A magazine sling hangs under a side table's top, and its rear edge needs something to hang over. That is this part; one per table, 200 a year.

Datum: the middle of the table's width, at the underside of the top.

- Side rails, 24 mm thick, have their inner faces at ±215.5 mm and may be recessed up to half their thickness. Their lower edges are 28 mm below the datum; stay above that, out of sight.
- The sling is canvas, 1 mm thick and 375 mm wide. It rises in front, runs back over the part and ends in a sleeve.
- The empty sleeve, 2 mm thick, is threaded back through a 4 mm gap between this part and the top. A loose 10 mm rod then goes into it and bears on the part's back, which stops the cloth.

The load is up to 50 N downward, spread over the canvas. The cloth must not chafe. A little of the part can be seen beside the canvas, in a dark rosewood table.

The part is a beam 431 mm long between the rails, with cloth bent over it, so I look for a low, smooth section: 40 mm wide and 10 mm high, with both edges fully rounded.

Spread over 375 mm, 50 N makes a moment of 3.0 Nm. Divided by a section modulus of 598 mm³, that is 5 MPa. The sag is about 1.5 mm. It opens the gap to some 5.5 mm, still well below the 12 mm of a sleeve with its rod in. With the 4 mm gap above, the underside lies 14 mm below the top, hidden by the rails.

The half-round edges spare the canvas. They also fit a recess with the round ends that a router leaves, so nothing needs squaring. At 453 mm long, the batten enters each rail by 11 mm, 1 mm short of the deepest recess allowed, which takes up errors of length.

Rosewood matches what shows beside the canvas, and can come from offcuts. A moulded strip is sawn to length and oiled, with the ends left bare for glue.

The part in CadQuery (millimetres):

```python
"""Batten, lying along x. The origin is its centre, 9 mm below the underside of the top."""

import cadquery as cq

WIDTH = 485
LEG = 30
RAIL_T = 24
CORNER = (WIDTH - LEG) / 2  # middle of the table to the middle of a leg or rail
INNER = CORNER - RAIL_T / 2
BATTEN_W = 40
BATTEN_T = 10
HOUSING_DEPTH = 12
BATTEN_L = 2 * (INNER + HOUSING_DEPTH - 1)

batten = (
    cq.Workplane("YZ", origin=(-BATTEN_L / 2, 0, 0))
    .slot2D(BATTEN_W, BATTEN_T)
    .extrude(BATTEN_L)
)

result = batten
```
